On a robot's welding tool, a rubber bush of Ø28.4 and 30 mm length surrounds the power cable, and this part presses it down on a steel seat. The seat is flat, 58 mm across the cable and 20 mm along it. It has two M4 threads 46 mm apart, evenly either side of the cable's axis, in metal 4 mm thick. The cable tugs with up to 50 N in any direction and must not slide, though the bush should be squeezed by no more than about 1 mm. Spatter and workshop damp reach it. It is undone whenever the cable is renewed. The yearly need is 1,000.

A strap over the bush with a screw at each side is enough for 50 N. DC01 is soft sheet that takes tight bends, so a 1.5 mm blank is laser cut, formed over a mandrel and zinc plated against damp.

The inside is an arch 28 mm wide and 27.5 mm high. Tightened down flat, it squeezes the Ø28.4 bush by 0.4 mm across and 0.9 mm in height, so the feet set the grip and not the fitter's arm.

The strap is 20 mm wide, as the seat is, which leaves 5 mm of bush free at either end to soften the cable's bend.

Each foot reaches 29 mm from the middle with its Ø4.5 hole at 23 mm. The 7 mm screw head then clears the bend by 2 mm. The feet's corners are rounded to 6 mm, since the cable is handled right beside them.

CAD program (CadQuery, mm):

```python
"""Lead clamp."""

import cadquery as cq

CLEARANCE = {3: 3.4, 4: 4.5, 5: 5.5, 6: 6.6, 8: 9, 10: 11, 12: 13.5, 16: 18}  # ISO 273 medium, except M16, for which it gives 17.5


class Saddle:
    """A steel strap on two screws."""

    def __init__(self, bore, span, bolts, bolt):
        self.bore = bore
        self.span = span
        self.bolts = bolts
        self.bolt = bolt


LEAD_CLAMP = Saddle(28, 58, [(0, 23), (0, -23)], 4)
CLAMP_SHEET, CLAMP_WIDTH, CLAMP_BEND, CLAMP_CORNER, CLAMP_PINCH = 1.5, 20, 2, 6, 0.5

saddle = LEAD_CLAMP

r, t, half = saddle.bore / 2, CLAMP_SHEET, saddle.span / 2
crown = r - CLAMP_PINCH
bend = CLAMP_BEND + t

clamp = (
    cq.Workplane("YZ")
    .moveTo(half, 0)
    .lineTo(r + bend, 0)
    .tangentArcPoint((r, bend), relative=False)
    .lineTo(r, crown)
    .threePointArc((0, crown + r), (-r, crown))
    .lineTo(-r, bend)
    .tangentArcPoint((-r - bend, 0), relative=False)
    .lineTo(-half, 0)
    .lineTo(-half, t)
    .lineTo(-r - bend, t)
    .tangentArcPoint((-r - t, bend), relative=False)
    .lineTo(-r - t, crown)
    .threePointArc((0, crown + r + t), (r + t, crown))
    .lineTo(r + t, bend)
    .tangentArcPoint((r + bend, t), relative=False)
    .lineTo(half, t)
    .close()
    .extrude(CLAMP_WIDTH / 2, both=True)
    .edges("|Z and (>Y or <Y)")
    .fillet(CLAMP_CORNER)
)
holes = cq.Workplane("XY").pushPoints(saddle.bolts).circle(CLEARANCE[saddle.bolt] / 2).extrude(t)

result = clamp.cut(holes)
```
